Laboratory staff set a hand-held dispenser to one of five doses, and the volume that comes out depends on the syringe tip fitted. A table on the handle has to tell them that volume.

- Content: eight tip sizes, each with five doses, plus headings.
- Place: the back of the handle, a cylinder of 13.5 mm radius over 194°. The band from 14 to 55 mm above the underside of the handle's foot is free.
- The handle's moulding can be recessed to suit.
- The hand and a cleaning cloth rub over it. No edge may catch or lift.
- Wiped with mild detergent or 70% ethanol, at 15 to 40 °C, for three years.
- Quantity: 20,000 a year, one on each dispenser.

Forty doses have to be readable on a small cylinder, and the surface is rubbed and wiped with ethanol. I use an adhesive polyester label, whose film withstands both cleaners. Ink on its face could wear off, so the table is printed in reverse on the back of clear film, between film and adhesive. It is cut flat with a steel-rule die and then wrapped on.

The label is 35 mm high and covers the back 180°, which is π × 13.4 = 42 mm of arc. Eight tips and a heading make nine rows of 3.9 mm. The tip size and five doses make six columns of 7 mm. Legibility is still to be tested with the printed table. Ending at 180° keeps the whole label on one radius, so it wraps without creasing.

It is 0.2 mm thick and lies in a recess of the same depth, so its face is flush with the handle. The recess is 0.2 mm larger all round, for placing by hand. The corners have a 2 mm radius, because a sharp corner is the first to peel.

CAD program (FreeCAD, mm):

```python
"""Volume chart. The adhesive volume chart; with a margin, its recess.

Drawn as wrapped on the handle: Z is the handle's axis and +X its back.
Z = 0 is the label's lower edge, 15 mm above the underside of the handle's foot.
"""

import FreeCAD as App
import Part
from FreeCAD import Vector

GRIP_R = 13.5
FOOT_R = 14.6
CHART_H = 35
CHART_T = 0.2
CHART_CORNER = 2

margin = 0

block = Part.makeBox(
    2 * (GRIP_R + margin),
    2 * FOOT_R,
    CHART_H + 2 * margin,
    Vector(-margin, -FOOT_R, -margin),
)
corners = [e for e in block.Edges if e.BoundBox.YLength > FOOT_R]
block = block.makeFillet(CHART_CORNER + margin, corners)

ring = Part.makeCylinder(GRIP_R + margin, CHART_H + 2, Vector(0, 0, -1))
ring = ring.cut(Part.makeCylinder(GRIP_R - CHART_T, CHART_H + 2, Vector(0, 0, -1)))
# Turn the seam to -x, away from the chart
ring.rotate(Vector(0, 0, 0), Vector(0, 0, 1), 180)

chart = block.common(ring)

result = chart
Part.show(result)
```
